We need the head that closes the lift cylinder and guides its 40 mm rod. The cylinder is single acting, so there is no oil pressure at this end.

Measured from the top face of the cylinder's 70 mm collar: an M56 × 1.5 thread goes 24 down, followed by a 57 mm relief to 29 and a 54.5 mm bore below. A guide bush 40 × 44 × 40 and a rod wiper 40 × 50 × 7 belong in your part, wiper outermost. At full stroke a tube of 48 outside and 41 inside arrives 38 below the face and must be stopped there, with up to 39 kN.

The crosshead comes down to 17 above the face. Dust settles on top. Yearly need: 300.

Everything is concentric with the rod, so this is a turned part. The seats of bush and wiper are cut in one chucking, which keeps them in line. C45, zinc plated, suits the stop load.

The nose reaches 38 down and meets the stop tube. The contact ring between 41 and 48 has 489 mm², so it sees 80 MPa. The thread has 16 mm of full length; with half of that cylinder as metal, shear is 39.3 kN / 1,380 mm² = 28 MPa.

The bush has a 44 mm seat 40 long, with a 3 mm lip below so that it cannot drop out. Above it lies the wiper's 50 mm seat, 7 deep. The 70 mm flange is 12 thick, which leaves 5 under the crosshead. Two 5 mm holes in its top take a pin spanner.

The part in CadQuery (millimetres):

```python
"""Cylinder gland."""

import cadquery as cq

ROD_D = 40
COLLAR_D = 70
GLAND_THREAD = (56, 1.5)
GLAND_FLANGE, GLAND_IN, GLAND_THREAD_L, GLAND_RELIEF, GLAND_BUSH, WIPER = 12, 38, 20, 4, (44, 40), (50, 7)


def section(points):
    """The half section of a turned piece, from its diameters and heights."""
    return cq.Workplane("XZ").polyline([(d / 2, z) for d, z in points]).close()


GLAND_NOSE = GLAND_THREAD[0] - 2.5
GLAND_SECTION = [
    (GLAND_NOSE - 2, -GLAND_IN), (GLAND_NOSE, 1 - GLAND_IN), (GLAND_NOSE, -GLAND_THREAD_L - 1.25), (GLAND_THREAD[0], -GLAND_THREAD_L), (GLAND_THREAD[0], -GLAND_RELIEF),
    (GLAND_NOSE, -GLAND_RELIEF), (GLAND_NOSE, 0), (COLLAR_D, 0), (COLLAR_D, GLAND_FLANGE - 1), (COLLAR_D - 2, GLAND_FLANGE),
    (WIPER[0] + 1, GLAND_FLANGE), (WIPER[0], GLAND_FLANGE - 0.5), (WIPER[0], GLAND_FLANGE - WIPER[1]), (GLAND_BUSH[0], GLAND_FLANGE - WIPER[1]),
    (GLAND_BUSH[0], 3 - GLAND_IN), (ROD_D + 1, 3 - GLAND_IN), (ROD_D + 1, -GLAND_IN),
]
PIN_D, PIN_DEPTH, PIN_PCD = 5, 6, 60  # for a pin spanner

gland = section(GLAND_SECTION).revolve(360, (0, 0, 0), (0, 1, 0))

# blind hole with a drill point, its mouth at the origin
pin_hole = section(
    [(0, 1), (PIN_D, 1), (PIN_D, -PIN_DEPTH), (0, -PIN_DEPTH - 0.3 * PIN_D)]
).revolve(360, (0, 0, 0), (0, 1, 0))
for y in (PIN_PCD / 2, -PIN_PCD / 2):
    gland = gland.cut(pin_hole.translate((0, y, GLAND_FLANGE)))

result = gland
```
